This bar pulls the tool into a milling spindle and turns with its shaft at 11,900 rpm. Heights count up from the nose face, with no tool in.

A web in the shaft, bore 16.2 from 75 to 97, guides the bar, and its underside is the upper stop. Disc springs of 16.3 bore stand on the web and push up on a nut, M14 x 1.5, which seats at 310 and ends at 351. The nut is wound down from above while you hold the bar from the nose, through a 22 bore.

The clamp cone, M10 x 1, reaches up to 58. It is set on its thread, then jammed by a screw against the bar's end at 38.

The springs pull with 2.95 kN on a clamped tool. For release, a flat rod waits at 356, must stay 3 mm clear, then presses the bar, not the nut, down 10.5 mm with 3.49 kN. Cleaning air goes down the middle. We build 300 a year.

Guiding, stopping, pulling and carrying air all lie on one axis, so this is a turned bar, 315 mm long from 38 to 353. I use 42CrMo4, hardened and ground where the discs slide at every tool change. The shank is 16.16, which leaves 0.04 in the web.

A collar 21 across and 4 high stops against the web and still passes the 22 bore. Below it a hexagon, 12 across flats, takes the spanner from the nose.

The weakest section is the relief above the M10 thread, 8.4 outside and 4 inside: 2,950 N / 43 mm² = 69 MPa. The relief is 2 mm long, so the cone can still be moved up when it is set.

At the tail a shoulder at 310 seats the nut, which fixes the springs' fitted height. The end stands 2 mm above the nut, so the rod meets the bar first. The 4 mm air bore is 79 diameters deep and has to be gun-drilled.

The model, in build123d:

```python
"""Drawbar."""

from typing import NamedTuple
from build123d import *

EDGE = 0.5  # break on turned edges
PLAY = 0.04


class Turned(NamedTuple):
    """A round body: outlines as (diameter, z) from below, grooves as (floor diameter, from z, to z)."""
    outside: list
    inside: list
    grooves: list = []
    recesses: list = []


def steps(z, *lengths):
    """The outline of stepped diameters from height z, each given as (diameter, up to z)."""
    points = []
    for d, top in lengths:
        points += [(d, z), (d, top)]
        z = top
    return points


CONE_TOP = 58
BAR_Z, STOP_Z, DRAWBAR_D, TAIL_Z, DRAWBAR_TOP, AIR_D = 38, 75, 16.2, 310, 353, 4
HEXAGON, HEXAGON_Z, HEXAGON_TOP = 12, 60, 71  # holds the drawbar from the nose while its nut is wound down
DRAWBAR = Turned(steps(BAR_Z, (10, HEXAGON_Z), (14, HEXAGON_TOP), (21, STOP_Z), (DRAWBAR_D - PLAY, TAIL_Z), (14, DRAWBAR_TOP)), steps(BAR_Z, (AIR_D, DRAWBAR_TOP)),
                 [(8.4, CONE_TOP, HEXAGON_Z), (11.6, TAIL_Z, TAIL_Z + 4)])


def broken(body, inner=False, edge=EDGE):
    """One outline of a turned body as (radius, z), its square outer corners chamfered."""
    line, other = (body.inside, body.outside) if inner else (body.outside, body.inside)
    points = [Vector(d / 2, z) for d, z in [other[0], *line, other[-1]]]
    result = []
    for before, corner, after in zip(points, points[1:], points[2:]):
        a, b = corner - before, after - corner
        if min(a.length, b.length) > (4.1 if inner else 1.9) * edge and a.normalized().cross(b.normalized()).Z * (-1 if inner else 1) > 0.99:
            result += [corner - a.normalized() * edge, corner + b.normalized() * edge]
        else:
            result.append(corner)
    return [(p.X, p.Y) for p in result]


def revolved(body, edge=EDGE):
    with BuildPart() as part:
        with BuildSketch(Plane.XZ):
            Polygon(*broken(body, False, edge), *broken(body, True, edge)[::-1], align=None)
            for d, low, high in body.grooves:
                with Locations((d / 2, low)):
                    Rectangle(10, high - low, align=Align.MIN, mode=Mode.SUBTRACT)
            for d, low, high in body.recesses:
                with Locations((0, low)):
                    Rectangle(d / 2, high - low, align=Align.MIN, mode=Mode.SUBTRACT)
        revolve(axis=Axis.Z)
    return part.part


def hexagon(flats):
    with BuildSketch() as outline:
        RegularPolygon(flats / 2, 6, major_radius=False)
    return outline.sketch


with BuildPart() as drawbar:
    add(revolved(DRAWBAR))
    with BuildSketch(Plane.XY.offset(HEXAGON_Z)):
        Circle(DRAWBAR_D)
        add(hexagon(HEXAGON), mode=Mode.SUBTRACT)
    extrude(amount=HEXAGON_TOP - HEXAGON_Z, mode=Mode.SUBTRACT)

result = drawbar.part
```
